Each wrist joint of a robot arm has a hollow shaft that joins motor, gear and brake. Positions are from its gear end, in mm.

- Ball bearings 25 × 37 × 7 at 0–7 and 57–64. The second takes the gear's thrust both ways.
- Gear cam: bore 28, at 8–15.5.
- Rubber seal lip: Ø30, at 26.5–30.5.
- Rotor: bore 33, at 40–51, slid on from the brake end.
- Brake clutch: bore 22, from 66.5, with a ring kept from turning by a 3 mm tab; closed by a 22 × 1.2 circlip at 73.
- Encoder ring: bore 22, stopping on the shaft's end at 77.1.
- Inside: bearing 15 × 21 × 4 at 58–62, fitted from the gear end, on a tube that is Ø16 beyond it.
- 3,030 rpm; about 1 N m.
- 15,000 a year.

Bearings, a seal and a press-fitted cam all want hard, true diameters, so the shaft is turned from 42CrMo4, its seal track hardened and its seats ground.

Diameters step up from both ends to a Ø36 collar, which stops the rotor. Each part slides over smaller steps to its own seat. The bore is Ø21.4 from the gear end, Ø21 where the inner bearing sits, and Ø18 behind it, clear of the Ø16 tube.

A light press fit alone might creep under reversing thrust. A shallow band 3 mm wide under the middle of the rear bearing therefore holds retaining compound, between two pressed lands that keep the bearing true.

A keyway 1 mm deep runs out of the brake end and takes the ring's tab. It leaves 1 mm of wall. Where it crosses the circlip groove, 1 N m gives that wall only about 1.7 MPa.

The model, in build123d:

```python
"""Small motor shaft. Z runs from the gear end, at z = -2, to the brake end, at z = 75.1."""

import math
from dataclasses import dataclass
from build123d import *

WRIST_2_OFFSET = 119.85
SEAM = 1.5  # between a housing and the piece that it turns
BAND_T = 1.5
RIM_SLANT = 16
RIM_OVER_PORT = 2
LIP_T, LIP_W = 4, 6  # the shoulder in a mouth
LEAD_IN = 0.5
BOND = 0.06
PRESS = 0.035
BEARING_W = 7
BEARING_SECTION = 6
BEARING_GRIP = 0.012
GLUE_BAND_W = 3  # holds retaining compound between the two pressed lands of the rear journal
GUIDE_W, GUIDE_RELIEF = 4, 0.4  # the bearing that steadies the cable tube in the motor shaft
CARRIER_T = 1
CARRIER_DEPTH = 9.5
CARRIER_BEND = 2
KEY_OVER_FLOOR = 5.5
BEARING_BOSS_H = 9
CLUTCH_H = 2.2
FACING_T = 0.5
PRESSURE_T = 0.8
SHIM_T = 0.5
KEYWAY_W, KEYWAY_DEPTH = 3, 1  # in the motor shaft, for the pressure ring's tab
STAR_T = 2
STAR_TO_STEM = 1.3
PIN_COLLAR_H = 3
PIN_STEM_D = 3
PIN_UNDER_STAR = 0.5
SOLENOID_D = 13
PLATE_T = 3
SPACER_T = 1
BOARD_T = 1.6
RING_GAP = 1.4
RING_WEB = 1.5
CAP_WELL_DEPTH = 6.5
CAP_WELL_FLOOR = 2
GASKET_FITTED = 1.35
HOLDER_STANDOFFS = (10, 25)


@dataclass(frozen=True)
class Module:
    """One size of joint. Z runs from the housing's output face to the cap; the side port looks along +X."""
    name: str
    d: float
    axis: float  # height of the port's axis
    port: float  # from the joint's axis to the port's face
    back: float  # from the port's axis to the top of the cap
    band: float
    cap_edge: float
    cap_angles: tuple
    cap_ribs: tuple
    wall: float
    cap_wall: float
    spigot: float
    screw: int
    seam_screws: tuple  # count, length
    gear_screws: tuple
    flange_screws: tuple
    frame: int
    gear_d: float
    gear_circle: float
    spline_d: float
    spline_circle: float
    spline_t: float
    web: float  # height of the output flange's inner face
    seat: float  # height of the gear's seat in the housing
    bulkhead: float
    stator_d: float
    stack: float
    overhang: float
    gap_d: float
    rotor_bore: float
    journal: float
    tail: float
    circlip: tuple  # groove diameter, thickness
    clutch: tuple  # the brake's nested friction washers: waves, count, free height of one
    shim_d: float
    shaft_bore: float
    tube_d: float
    tube_bore: float
    guide_d: float
    encoder: tuple  # ring diameter, pole pairs of the outer track, pole width
    key_angle: float  # a key reaches the output ring's screw from here: over the low side of the rim, or through the side port
    tie: float  # from the cable holder up to the lower tie on its tab
    pin_r: float
    post_r: float
    board_r: float
    motor: tuple  # N m, A rms in each phase
    drive: tuple  # rated and peak N m, degrees a second
    grams: tuple  # gear, motor
    holder_h: int = HOLDER_STANDOFFS[0]
    pocket_y: float | None = None  # the cored pockets under the side port begin so far to each side of its middle

    r = property(lambda s: s.d / 2)
    collar = property(lambda s: s.d - 2 * BAND_T)
    throat = property(lambda s: s.spigot - 2 * LIP_W)
    port_room = property(lambda s: (s.r - s.wall - 1.5, s.port - s.band - LIP_T))  # radius and length, up to the mouth's shoulder
    dowel_r = property(lambda s: (s.spigot - LIP_W) / 2)
    pitch_d = property(lambda s: round(2.54 * s.frame))
    bearing_d = property(lambda s: s.journal + 2 * BEARING_SECTION)
    shaft_bearing = property(lambda s: (s.journal, s.bearing_d, BEARING_W))
    guide_bearing = property(lambda s: (s.neck, s.guide_d, GUIDE_W))
    race = property(lambda s: s.web + s.spline_t)  # where the main bearing begins
    hat = property(lambda s: s.seat - CARRIER_T)  # where the flexspline ends
    land = property(lambda s: s.journal + 5)  # the track of the inner seal
    seal_z = property(lambda s: s.seat - CARRIER_DEPTH + CARRIER_BEND)
    floor = property(lambda s: s.seat + s.bulkhead)
    stack_z = property(lambda s: s.seat + s.overhang + 1.5)
    deck = property(lambda s: s.stack_z + s.stack + s.overhang + 1.5)
    slot_x = property(lambda s: s.gap_d / 2 + 2)
    key_z = property(lambda s: s.floor + KEY_OVER_FLOOR)
    guide_z = property(lambda s: s.deck + 1)
    neck = property(lambda s: s.tube_d - 1)  # both ends of the cable tube
    star_r = property(lambda s: s.pin_r - PIN_STEM_D / 2 - STAR_TO_STEM)
    star_z = property(lambda s: s.deck + BEARING_BOSS_H + 1)
    pressure_z = property(lambda s: s.star_z + STAR_T + FACING_T)
    shim_z = property(lambda s: s.pressure_z + PRESSURE_T + CLUTCH_H)
    pin_z = property(lambda s: s.star_z - PIN_UNDER_STAR - PIN_COLLAR_H)  # the top of the bush
    solenoid_r = property(lambda s: min(s.pin_r, s.board_r - SOLENOID_D / 2))
    plate_z = property(lambda s: s.star_z + 9)
    board_z = property(lambda s: s.plate_z + PLATE_T + SPACER_T)
    board_top = property(lambda s: s.board_z + BOARD_T)
    board_flat = property(lambda s: s.board_r - 7.5)
    tongue = property(lambda s: s.board_flat + 6)  # where the wires pass the cooling plate, beside its tab
    ring_d = property(lambda s: s.encoder[0])
    ring_z = property(lambda s: s.board_top + RING_GAP)
    reader_r = property(lambda s: s.encoder[1] * s.encoder[2] / math.pi - 1.8)  # midway between the two tracks
    hub_z = property(lambda s: s.web - 14.5)
    dish_d = property(lambda s: s.spline_circle + 1.5 * s.screw + 2)
    rim = property(lambda s: s.r + RIM_OVER_PORT - s.r * math.tan(math.radians(RIM_SLANT)))  # above the port's axis
    cap_face = property(lambda s: s.rim + GASKET_FITTED / math.cos(math.radians(RIM_SLANT)))
    cap_foot = property(lambda s: s.rim - (s.r + 4) * math.tan(math.radians(RIM_SLANT)))
    cap_seat = property(lambda s: s.back - CAP_WELL_DEPTH - CAP_WELL_FLOOR)


SMALL_PORT = 57
SMALL = Module("Small", d=90, axis=WRIST_2_OFFSET - SMALL_PORT - SEAM, port=SMALL_PORT, back=55, band=9, cap_edge=7.5, cap_angles=(60, 180, 300), cap_ribs=(110, 180, 250),
               wall=3.5, cap_wall=2.2, spigot=78, screw=3, seam_screws=(8, 10), gear_screws=(8, 25), flange_screws=(12, 20),
               frame=20, gear_d=84, gear_circle=77, spline_d=68, spline_circle=60, spline_t=8.5, web=5, seat=32, bulkhead=8.5,
               stator_d=60, stack=11, overhang=4.5, gap_d=43, rotor_bore=33, journal=25, tail=22, circlip=(21, 1.2), clutch=(3, 1, 2.8), shim_d=30, shaft_bore=18, tube_d=16, tube_bore=12,
               guide_d=21, encoder=(35, 32, 1.5), key_angle=9, tie=8, pin_r=35, post_r=36.5, board_r=40.5, motor=(0.55, 4), drive=(35, 55, 180), grams=(640, 210), pocket_y=24)


def corners(points):
    """Turns rows of (diameter, z, chamfer, arc radius from the row before) into (radius, z, arc radius)."""
    rows = [(*p, 0, 0)[:4] for p in points]
    spots = [Vector(d / 2, z) for d, z, _, _ in rows]
    out = []
    for k, (_, _, size, arc) in enumerate(rows):
        ends = [spots[k] + (other - spots[k]).normalized() * size for other in (spots[k - 1], spots[(k + 1) % len(spots)])] if size else [spots[k]]
        out += [(end.X, end.Y, 0 if n else arc) for n, end in enumerate(ends)]
    return out


def half_section(points):
    """The half section of a round piece, in the XZ plane."""
    rows = corners(points)
    with BuildSketch(Plane.XZ) as half:
        with BuildLine():
            for a, b in zip(rows[-1:] + rows, rows):
                RadiusArc(a[:2], b[:2], b[2]) if b[2] else Line(a[:2], b[:2])
        make_face()
    return half.sketch


def sleeve(bore, d, low, high):
    return half_section([(bore, low), (d, low), (d, high), (bore, high)])


def motor_shaft_section(s):
    journal, low, top, guide = s.journal + BEARING_GRIP, s.web - BEARING_W, s.board_z - RING_GAP - RING_WEB, s.guide_z + GUIDE_W + 1
    cam, rotor, tail, way_in = s.journal + 3 + PRESS, s.rotor_bore - BOND, s.tail - BOND, s.guide_d + GUIDE_RELIEF
    return [(way_in, low, 0.3), (journal, low, LEAD_IN), (journal, s.web), (cam, s.web, 0.3), (cam, s.race), (s.land, s.race, 0.3), (s.land, s.stack_z - 2),
            (s.rotor_bore + 3, s.stack_z - 2), (s.rotor_bore + 3, s.stack_z), (rotor, s.stack_z), (rotor, s.stack_z + s.stack, LEAD_IN), (s.journal + 3, s.stack_z + s.stack),
            (s.journal + 3, s.deck), (journal, s.deck), (journal, s.star_z - FACING_T, 0.3), (tail, s.star_z - FACING_T), (tail, top, LEAD_IN), (s.shaft_bore, top),
            (s.shaft_bore, guide), (s.guide_d, guide), (s.guide_d, s.guide_z - 1), (way_in, s.guide_z - 2)]


def circlip_groove(s):
    """Diameter, lower flank and width."""
    return s.circlip[0], s.shim_z + SHIM_T - 0.1, s.circlip[1] + 0.1


def glue_band(s):
    """Diameter, lower and upper edge; it lies under the middle of the rear bearing."""
    low = s.deck + (BEARING_W - GLUE_BAND_W) / 2
    return s.journal - BOND, low, low + GLUE_BAND_W


s = SMALL

d, low, width = circlip_groove(s)
band, *edges = glue_band(s)
with BuildPart() as piece:
    revolve(half_section(motor_shaft_section(s)), Axis.Z)
    revolve(sleeve(d, s.journal, low, low + width), Axis.Z, mode=Mode.SUBTRACT)
    revolve(sleeve(band, s.land, *edges), Axis.Z, mode=Mode.SUBTRACT)
    with BuildSketch(Plane.XZ.offset(KEYWAY_DEPTH - s.tail / 2)):
        with Locations((0, (s.pressure_z + s.board_z) / 2)):
            SlotCenterToCenter(s.board_z - s.pressure_z, KEYWAY_W, rotation=90)
    extrude(amount=-KEYWAY_DEPTH, mode=Mode.SUBTRACT)

result = piece.part
```
